Design the member that joins a guitar's neck to its tail inside a thin metal body. Strings 16 mm above its top pull 850 N, which must not fold it.

Datum: the body's neck-end wall and top face; depths are below the face. The heel has a mortise 20.2 mm wide, 31 mm long and 52 mm deep, open at the top, with 6.5 mm corner radii. The wall's window is 22 mm wide, from 9 to 53 mm deep. A backing plate's underside lies at 12.9 mm, from 2 to 77 mm inside. The cone's well is centred 284.9 mm inside, 245.4 mm across; shims under it need a seat at 30.7 mm depth. The tail block has an upright groove 21 mm wide and 6 mm deep for the member's end; the groove's floor is 455.4 mm inside, with a 4 mm screw at 41 mm depth.

Posts stand underneath, 105 mm either side of the well's centre, each kept by a 3 mm screw from above. One more 3 mm screw comes down through the backing plate, 37.9 mm inside. Yearly need: 300.

The shallow stretch under the well decides the strength. Between the shims at 30.7 mm and a straight underside at 52 mm there is room for 21.3 mm of depth. At 20 mm wide, with a 3.4 mm post hole, it would see about 42 MPa if it carried the strings alone. Maple with its grain lengthwise stands that, and the body helps.

Beyond the well the upper edge ramps up to meet the backing plate, which makes the stick 39 mm deep toward the neck. The rise starts about 127 mm from the well's centre, over 4 mm clear of its wall.

At the heel it becomes a tenon nearly 52 mm high and 24 mm long. That stops short of the mortise's rounded corners, so its end can stay square. Each side has 0.1 mm for glue.

The profile is routed from a board lying on its side, with rounded inside corners. A jig then guides the drill for two screw pilots and the two countersunk post holes.

CAD program (CadQuery, mm):

```python
"""Neck stick.

x = 0 is the centre of the cone's well, with the neck toward +x; the body's neck-end wall is at JOINT_X. z = 0 is the top face, and depths are negative.
"""

import cadquery as cq

SCALE, NUT_X = 635, 637
FRET_X = [NUT_X - SCALE * (1 - 2 ** (-n / 12)) for n in range(20)]  # 0 is the nut
BOARD_PILOT = 2.1
BOARD_CLEAR = 3.4
TAIL_PILOT = (2.8, 32)
STICK_PILOT = (BOARD_PILOT, 13)
SHEET = 0.91
WELL_T = 1.21
TAIL_X = -181.5
JOINT_X = FRET_X[14]
LEDGE_Z = -28
TAIL_SCREW_Z = -41
STICK_W, STICK_BOTTOM, STICK_RAMP, TENON_L, GLUE = 20, -52, (130, 160), 24, 0.1
BLOCK_WALL = 10
BACKING = (75, 64, 12)
POST_X = 105
SHIM = (7, STICK_W, 1.5)
STICK_TOP, STICK_NECK_TOP = LEDGE_Z - WELL_T - SHIM[2], -SHEET - BACKING[2]
STICK_END = TAIL_X + SHEET + BLOCK_WALL
DOTS = [(5, 0), (7, 0), (9, 0), (12, 0), (15, 21), (15, -21), (17, 0), (19, 22), (19, -22)]  # fret, y
SCREWED_DOTS, SINK_D = DOTS[-3:], 6.2


def dot_x(fret):
    """The middle between a fret and the one before it."""
    return (FRET_X[fret - 1] + FRET_X[fret]) / 2


def stick_outline():
    ramp, end = STICK_RAMP, JOINT_X + TENON_L
    return [(STICK_END, STICK_BOTTOM), (end, STICK_BOTTOM), (end, -GLUE), (JOINT_X + 3.5, -GLUE),
            (JOINT_X + 3.5, STICK_NECK_TOP), (ramp[1], STICK_NECK_TOP), (ramp[0], STICK_TOP), (STICK_END, STICK_TOP)]


stick = (
    cq.Workplane("XZ")
    .polyline(stick_outline())
    .close()
    .extrude(STICK_W / 2, both=True)
)

# the corner under the tenon, then both ends of the ramp
stick = (
    stick.edges("|Y")
    .edges(cq.selectors.NearestToPointSelector((JOINT_X + 3.5, 0, STICK_NECK_TOP)))
    .fillet(5)
)
stick = (
    stick.edges("|Y")
    .edges(cq.selectors.BoxSelector((STICK_RAMP[0] - 1, -1, STICK_TOP - 1), (STICK_RAMP[1] + 1, 1, STICK_NECK_TOP + 1)))
    .fillet(10)
)

# screw holes: tail, fingerboard and posts
stick = (
    stick.faces("<X")
    .workplane(origin=(STICK_END, 0, TAIL_SCREW_Z))
    .hole(*TAIL_PILOT)
    .copyWorkplane(cq.Workplane("XY", origin=(0, 0, STICK_NECK_TOP)))
    .pushPoints([(dot_x(SCREWED_DOTS[0][0]), 0)])
    .hole(*STICK_PILOT)
    .copyWorkplane(cq.Workplane("XY", origin=(0, 0, STICK_TOP)))
    .pushPoints([(POST_X, 0), (-POST_X, 0)])
    .cskHole(BOARD_CLEAR, SINK_D, 90)
)

result = stick
```
